Four banjo strings shake the head through this piece, which stands loose on a taut skin and is held only by their pressure. It is slid by hand to set the octaves. The datum is the skin's surface.

On top it carries a glued hardwood cap, whose underside is 54.7 × 3.0 mm and lies 14 mm up. The strings cross the cap 5.9 and 17.7 mm either side of its centre, and press down with up to 70 N in all. Every gram here dulls the tone: the body should weigh no more than 2.5 g. It must not rock or mark the skin. Room humidity varies. We make 40 a year.

Low mass with enough stiffness points to maple, milled as a straight wedge. It is 6.5 mm thick at the skin, for a steady stand, and 3.0 mm at the cap. The length goes from 66 to 54.7 mm, with ends sloping 22°.

Three feet, each 8 mm wide, stand at the centre and the two ends. The middle foot supports the inner strings, which would otherwise press on the middle of a long span. Together the feet give about 156 mm², so 70 N puts 0.45 MPa on the skin.

Between them are two arches, 21 mm wide and 6 mm high. They take out about a third of the wood and leave 8 mm of depth above. Their corners are rounded 5 mm, which an ordinary cutter can follow. The body comes to about 2,700 mm³, or 1.9 g at 0.7 g/cm³.

The part in CadQuery (millimetres):

```python
"""Bridge."""

from math import radians, tan
import cadquery as cq

BRIDGE_L = 66
BRIDGE_FOOT_T = 6.5
BRIDGE_TOP_T = 2.5
BRIDGE_SLOPE = 22
FOOT_W = 8
BRIDGE_H = 16
CAP_H = 2
ARCH_H = 6
ARCH_ROUND = 5
ARCH_W = (BRIDGE_L - 3 * FOOT_W) / 2


def bridge_wedge():
    """Bridge and cap are one tapered wedge, parted at the glue line."""
    glue_z = BRIDGE_H - CAP_H
    glue_x = BRIDGE_L / 2 - glue_z * tan(radians(BRIDGE_SLOPE))
    elevation = (
        cq.Workplane("XZ")
        .polyline([(-BRIDGE_L / 2, 0), (BRIDGE_L / 2, 0), (glue_x, glue_z), (-glue_x, glue_z)])
        .close()
        .extrude(BRIDGE_FOOT_T, both=True)
    )
    return (
        cq.Workplane("YZ")
        .polyline([(-BRIDGE_FOOT_T / 2, 0), (BRIDGE_FOOT_T / 2, 0), (BRIDGE_TOP_T / 2, BRIDGE_H), (-BRIDGE_TOP_T / 2, BRIDGE_H)])
        .close()
        .extrude(BRIDGE_L / 2, both=True)
        .intersect(elevation)
    )


arches = (
    cq.Workplane("XZ")
    .rarray(ARCH_W + FOOT_W, 1, 2, 1)
    .rect(ARCH_W, 2 * ARCH_H)
    .extrude(BRIDGE_FOOT_T, both=True)
    .edges("|Y")
    .fillet(ARCH_ROUND)
)
bridge = bridge_wedge().cut(arches)

result = bridge
```
